The rear housing of a 60 mm square servo motor encloses a holding brake and carries the rear bearing. Its front joint face is the datum; the rear face lies at 40.5. Angles are seen from the rear.

- Frame: bore 55, free for 3.7 mm; four M3 screws, 45 long, pass through from the rear on a 62.4 circle, at 122° and every 90°.
- Brake: 50.9 across, back face at 30.5, with three M3 threads on a 45.6 circle at 45°, 165° and 285°; 1.9 N m. It must clamp the bearing's outer ring.
- Bearing: 28 x 8, from 30.5 to 38.5; 59 N across, 148 N rearward.
- Encoder on the rear face: 23.75 spigot, 1.5 long; three M2.5 screws on a 45.6 circle from 90°, reaching 4 in.
- Cover: four M2.5 screws on a 61 circle from 58°, reaching 4.5 in.
- M4 bolts on a 70 circle are reached past the corners.
- Front joint proof against water jets; 100,000 a year.

Brake, bearing and frame must share one axis. I take a thick-walled length of 6063 extrusion and cut spigot and bores in one chucking, so no second set-up can shift them. The extruded outline already has the corner channels for the M4 bolts.

The brake bore is 51 and ends at 30.65. The bearing seat behind it is 28.012 and ends on a shoulder at 38.5. That makes the seat 7.85 deep for an 8 mm ring, which stands 0.15 proud. The brake's back therefore lands on the ring and clamps it when its three screws are drawn up.

The shoulder is 2 mm thick, with a 24 mm hole that also centres the encoder. The front spigot is 54.96 across and 3.5 long, with an O-ring groove; 1.2 mm of wall remains under the groove. Heads of the brake screws sink into counterbores 3.5 deep, so the encoder lies flat over them.

The part in CadQuery (millimetres):

```python
"""Brake housing."""

import math
import cadquery as cq

SIDE = 60
CHANNEL, CHANNEL_R, RIDGE_R = 10, 6, 2  # corner channels clear the M4 mounting bolts
TIE_CIRCLE, TIE_ANGLE = 62.4, 122  # housing screws, set like a pinwheel
LEAD_IN = 0.4
CLEAR = {2: 2.4, 2.5: 2.9, 3: 3.4}  # clearance holes
PITCH = {2: 0.4, 2.5: 0.45, 3: 0.5, 5: 0.8}
SPIGOT_L, SPIGOT_PLAY = 3.5, 0.04
GROOVE_W = 1.3
GROOVE_DEPTH = 0.8
REAR_BEARING = (12, 28, 8, 17.1, 17.7)  # 6001, locates the shaft; the brake body clamps its outer ring
SEAT_OVER = 0.012
REAR_BEARING_AT, CLAMP_GAP = 102.5, 0.15  # the ring stands this far proud of its seat
CLIP_AT = REAR_BEARING_AT + REAR_BEARING[2]
SEAM_AT = 72
BODY_END = 112.5
HOUSING_L = BODY_END - SEAM_AT
REAR_BORE = 55
BRAKE_BORE, WALL_AT, SHOULDER_D = 51, REAR_BEARING_AT + CLAMP_GAP, 24
EDGE_BREAK = 0.4
BRAKE_CIRCLE = 45.6
BRAKE_SCREW_ANGLE = 45
BRAKE_COUNTERBORE = (6, 3.5)
BASE_CIRCLE, BASE_ANGLE, BASE_TAP = 45.6, 90, 5.5
COVER_CIRCLE, COVER_ANGLE, COVER_TAP = 61, 58, 6


def polar(radius, angle):
    return radius * math.cos(math.radians(angle)), radius * math.sin(math.radians(angle))


def pattern(circle, count, start=0):
    """Evenly spaced points on a pitch circle."""
    return [polar(circle / 2, start + 360 * k / count) for k in range(count)]


def tan(angle):
    return math.tan(math.radians(angle))


def turned(outline):
    """The solid of revolution about z of an outline of (diameter, z)."""
    points = [(d / 2, z) for d, z in outline]
    return cq.Workplane("XZ").polyline(points).close().revolve(360, (0, 0, 0), (0, 1, 0))


def drill_depth(size, thread):
    """Full depth of the tap drill under a blind thread."""
    return thread + 3 * PITCH[size]


def tapped(size, thread):
    """A blind tapped hole from z = 0 toward -z, with its drill's point."""
    core, deep = size - PITCH[size], drill_depth(size, thread)
    return turned([(0, 0), (size, 0), (size, -thread), (core, -thread), (core, -deep), (0, -deep - core / 2 / tan(70))])


TIES = pattern(TIE_CIRCLE, 4, TIE_ANGLE)
COVER_SCREWS = pattern(COVER_CIRCLE, 4, COVER_ANGLE)
BASE_SCREWS = pattern(BASE_CIRCLE, 3, BASE_ANGLE)
BRAKE_SCREWS = pattern(BRAKE_CIRCLE, 3, BRAKE_SCREW_ANGLE)


def spigot_outline(bore, root, way):
    """A spigot for that bore, from its root at z toward way (+1 or -1), with an O-ring groove."""
    d, floor, land = bore - SPIGOT_PLAY, bore - 2 * GROOVE_DEPTH, (SPIGOT_L - GROOVE_W) / 2
    steps = [(d, 0), (d, land), (floor, land), (floor, land + GROOVE_W), (d, land + GROOVE_W),
             (d, SPIGOT_L - LEAD_IN), (d - 2 * LEAD_IN, SPIGOT_L)]
    return [(across, root + way * z) for across, z in steps]


REAR_SEAT = REAR_BEARING[1] + SEAT_OVER
HOUSING_WALL = WALL_AT - SEAM_AT
HOUSING_INSIDE = [(BRAKE_BORE + 2 * LEAD_IN, -SPIGOT_L), (BRAKE_BORE, LEAD_IN - SPIGOT_L), (BRAKE_BORE, HOUSING_WALL),
                  (REAR_SEAT + 2 * LEAD_IN, HOUSING_WALL), (REAR_SEAT, HOUSING_WALL + LEAD_IN), (REAR_SEAT, CLIP_AT - SEAM_AT),
                  (SHOULDER_D, CLIP_AT - SEAM_AT), (SHOULDER_D, HOUSING_L)]

channels = (
    cq.Workplane("XY")
    .rarray(SIDE, SIDE, 2, 2)
    .rect(2 * CHANNEL, 2 * CHANNEL)
    .extrude(HOUSING_L)
    .edges("|Z")
    .fillet(CHANNEL_R)
)

housing = (
    cq.Workplane("XY")
    .rect(SIDE, SIDE)
    .extrude(HOUSING_L)
    .cut(channels)
    .edges("|Z")
    .filter(lambda e: max(abs(e.Center().x), abs(e.Center().y)) > SIDE / 2 - 0.01)
    .fillet(RIDGE_R)
    .faces(">Z")
    .edges()
    .chamfer(EDGE_BREAK)
    .union(turned([(0, 0), *spigot_outline(REAR_BORE, 0, -1), (0, -SPIGOT_L)]))
    .cut(turned([(0, -SPIGOT_L), *HOUSING_INSIDE, (0, HOUSING_L)]))
)

housing = (
    housing.copyWorkplane(cq.Workplane("XY", origin=(0, 0, HOUSING_L)))
    .pushPoints(TIES)
    .hole(CLEAR[3])
    .pushPoints(BRAKE_SCREWS)
    .cboreHole(CLEAR[3], BRAKE_COUNTERBORE[0], BRAKE_COUNTERBORE[1], HOUSING_L - HOUSING_WALL)
)

for x, y in COVER_SCREWS:
    housing = housing.cut(tapped(2.5, COVER_TAP).translate((x, y, HOUSING_L)))
for x, y in BASE_SCREWS:
    housing = housing.cut(tapped(2.5, BASE_TAP).translate((x, y, HOUSING_L)))

result = housing
```
